- Turns a pull string inside a small gas-filled chamber, with as little friction as possible.
- String: nylon-coated steel strand, 0.38 mm thick, pulling with up to 1.35 N. It travels 4 mm out and back at each beat.
- Pin: 1.5 mm, fixed, stainless, greased at assembly.
- Pocket: 8.3 mm across and 3.3 mm wide. It should be filled closely, so that a slack string can't slip down beside the wheel.
- Surroundings: warm, damp gas with some hydrogen; no free water.
- Forty needed a year.

The pocket sets the outside, 8 mm by 3 mm, with 0.15 mm of room all round, which is less than half the string.

The groove's root is 6.8 mm across, so the string's centre runs at a radius of 3.59 mm. Pin friction acts at about 0.75 mm and so has nearly five times less leverage than the string. The string loads the pin with at most twice its own pull, so at a friction coefficient of about 0.15 the pin takes at most 2 × 0.15 × 0.75 / 3.59 = 6% of the pull. A ball bearing could win back no more than that, so I leave it out.

The root has a 0.5 mm radius, wider than the string, so it doesn't pinch. Flanks at 20 degrees open it to 1.1 mm at the rim, and the string lies 0.2 mm below the edge.

Acetal slides well on a greased stainless pin, in a bore of 1.6 mm. I turn it from bar in one chucking, so that groove and bore run true. A printed groove would have layer steps where the string bears.

The part in CadQuery (millimetres):

```python
"""Pulley."""

import math
import cadquery as cq

PULLEY_D, PULLEY_W, GROOVE_ROOT_D, GROOVE_R, GROOVE_FLANK = 8, 3, 6.8, 0.5, 20
PULLEY_BORE = 1.6
PULLEY_EDGE = 0.1


def sin(angle):
    return math.sin(math.radians(angle))


def cos(angle):
    return math.cos(math.radians(angle))


def groove_flank():
    """Radius and half width where the pulley's groove leaves its round root, and where it meets the rim."""
    root = cq.Vector(GROOVE_ROOT_D / 2 + GROOVE_R * (1 - sin(GROOVE_FLANK)), GROOVE_R * cos(GROOVE_FLANK))
    return root, cq.Vector(PULLEY_D / 2, root.y + (PULLEY_D / 2 - root.x) * sin(GROOVE_FLANK) / cos(GROOVE_FLANK))


root, rim = groove_flank()
groove = (
    cq.Workplane("XZ")
    .moveTo(root.x, root.y)
    .threePointArc((GROOVE_ROOT_D / 2, 0), (root.x, -root.y))
    .lineTo(rim.x, -rim.y)
    .lineTo(rim.x + 1, 0)
    .lineTo(rim.x, rim.y)
    .close()
    .revolve(360, (0, 0, 0), (0, 1, 0))
)
pulley = (
    cq.Workplane("XY")
    .cylinder(PULLEY_W, PULLEY_D / 2)
    .edges("%CIRCLE")
    .chamfer(PULLEY_EDGE)
    .faces(">Z")
    .workplane()
    .hole(PULLEY_BORE)
    .cut(groove)
)

result = pulley
```
